This is the right upper arm of a weeding linkage that swings level through 90°. Datum: shoulder axis, top of the shoulder bearing; outwards is to the robot's right.

The shoulder shaft is 8 mm, with a flat 2.45 mm from its axis that faces outwards and 28° forward. The flat starts at 2 mm, and an M3 thread enters it at 12 mm. The link rests on the bearing's inner ring, 12 mm across at most, and must end below the servo hub at 39 mm.

The elbow axis is 75 mm outwards and 34 mm forward. There, two 6900 bearings (10 x 22 x 6) sit 1 mm apart, with the lowest face at 20 mm; the forearm runs below that, 1 mm away. With the arm parked crosswise, the mount's side walls are 28 mm behind the shoulder.

The servo stalls at 2.5 N m. The link also carries up to 1.5 N m of weight over bumps, in dust and damp. One a year.

A tall hub, an offset arm and two bearing seats in one piece suit powder-printed PA12; only the seats are reamed afterwards.

The elbow bearings with their gap are 13 mm high, so the arm is 12 mm thick and the upper one stands 1 mm proud. At 32 mm width, 5 mm of nylon stays round each ring. The arm runs straight out and then hooks forward to the elbow; its rear edge is 16 mm from the shoulder axis, 12 clear of the mount. Beside the elbow's seats, bending makes 1,500 × 6/(10 × 12²) = 6 MPa.

Stall torque presses on half of a flat 6.3 mm wide, so I make the D-bore almost the hub's full height, about 30 mm of useful length. That gives roughly 25 MPa, against 48 that PA12 bears. An M3 screw draws the flats together.

The seats are 0.1 mm tight, with a 1 mm shoulder between them and a relief groove on each side.

The part in CadQuery (millimetres):

```python
"""Right inner link. Origin: on the shoulder's axis, in the arm's underside, 20 mm above the top of the shoulder bearing. The finished link runs out along -x and hooks forward to -y."""

import math
import cadquery as cq

M3_CLEAR = 3.4
M3_BORE = 6.5
RING_TIGHT = 0.1
RELIEF_L, RELIEF_DEEP = 1.2, 0.4  # groove at a bearing's shoulder, in which the reamer runs out
HORN_T = 3
SHELF_Z = 141
LOW_SHELF_Z = 77
HUB_L = 22
FLAT_TURN = 28
HUB_SQUARE = 5
HUB_Z = SHELF_Z - HORN_T - HUB_L
SPINDLE_D = 8
SPINDLE_HEAD = 12
SQUARE_PLAY = 0.05  # a side, between the shaft's square end and the servo hub
SPINDLE_FLAT = HUB_SQUARE / 2 - SQUARE_PLAY
HUB_GAP, LINK_SCREW_Z, LINK_SCREW_GRIP = 0.5, 89, 5
B6900 = (10, 22, 6)
LINK_W, INNER_Z, INNER_T, INNER_RUN, INNER_BEND, SHIM_T = 32, 97, 12, 41, 34, 1


def sin(degrees):
    return math.sin(math.radians(degrees))


def cos(degrees):
    return math.cos(math.radians(degrees))


def spun(points):
    """Revolves an outline of (radius, z) about z."""
    return cq.Workplane("XZ").polyline(points).close().revolve(360, (0, 0, 0), (0, 1, 0))


ELBOW = (INNER_RUN + INNER_BEND, -INNER_BEND)
ELBOW_STEP = B6900[2] + SHIM_T


def double_seat(d, low, high, top):
    """The room for two bearings with a shoulder between them, a relief on each side of it, and a lead-in at each end."""
    r, wide = (d - RING_TIGHT) / 2, d / 2 + RELIEF_DEEP
    return spun([(0, -1), (r + 0.4, -1), (r + 0.4, 0), (r, 0.4), (r, low - RELIEF_L), (wide, low - RELIEF_L), (wide, low), (r - 1.2, low), (r - 1.2, high), (wide, high),
                 (wide, high + RELIEF_L), (r, high + RELIEF_L), (r, top - 0.4), (r + 0.4, top), (r + 0.4, top + 1), (0, top + 1)])


r, foot, crown, bore = LINK_W / 2, LOW_SHELF_Z - INNER_Z, HUB_Z - INNER_Z - HUB_GAP, SPINDLE_D + 0.3
outer, inner = INNER_BEND + r, INNER_BEND - r
link = (
    cq.Workplane("XY")
    .moveTo(0, r)
    .lineTo(INNER_RUN, r)
    .threePointArc((INNER_RUN + outer * cos(45), ELBOW[1] + outer * sin(45)), (ELBOW[0] + r, ELBOW[1]))
    .threePointArc((ELBOW[0], ELBOW[1] - r), (ELBOW[0] - r, ELBOW[1]))
    .threePointArc((INNER_RUN + inner * cos(45), ELBOW[1] + inner * sin(45)), (INNER_RUN, -r))
    .lineTo(0, -r)
    .threePointArc((-r, 0), (0, r))
    .close()
    .extrude(INNER_T)
    .faces("|Z")
    .edges()
    .fillet(1.2)
)
link = link.union(spun([(0, foot), (SPINDLE_HEAD / 2, foot), (SPINDLE_HEAD / 2, foot + 1), (9, foot + 4), (9, 1), (r - 1.5, 1), (r - 1.5, INNER_T), (9, crown), (0, crown)]))

# D bore for the shaft
half_flat = math.sqrt((bore / 2) ** 2 - SPINDLE_FLAT**2)
d_bore = (
    cq.Workplane("XY", origin=(0, 0, foot))
    .transformed(rotate=(0, 0, -FLAT_TURN))
    .moveTo(SPINDLE_FLAT, half_flat)
    .threePointArc((-bore / 2, 0), (SPINDLE_FLAT, -half_flat))
    .close()
    .extrude(crown - foot)
)
link = link.cut(d_bore)
link = link.cut(spun([(0, foot), (bore / 2 + 0.4, foot), (bore / 2, foot + 0.4), (bore / 2, foot + 3), (SPINDLE_FLAT - 0.5, foot + 5), (0, foot + 5)]))  # lead-in

screw = cq.Plane(origin=(0, 0, LINK_SCREW_Z - INNER_Z), xDir=(0, 0, 1), normal=(cos(FLAT_TURN), -sin(FLAT_TURN), 0))
for d, start in ((M3_CLEAR + 0.2, 0), (M3_BORE, SPINDLE_FLAT + LINK_SCREW_GRIP)):  # a screw draws the two flats together
    link = link.cut(cq.Workplane(screw).workplane(offset=start).circle(d / 2).extrude(r - start))

link = link.cut(double_seat(B6900[1], B6900[2], ELBOW_STEP, INNER_T).translate((*ELBOW, 0)))

result = link.mirror("YZ")
```
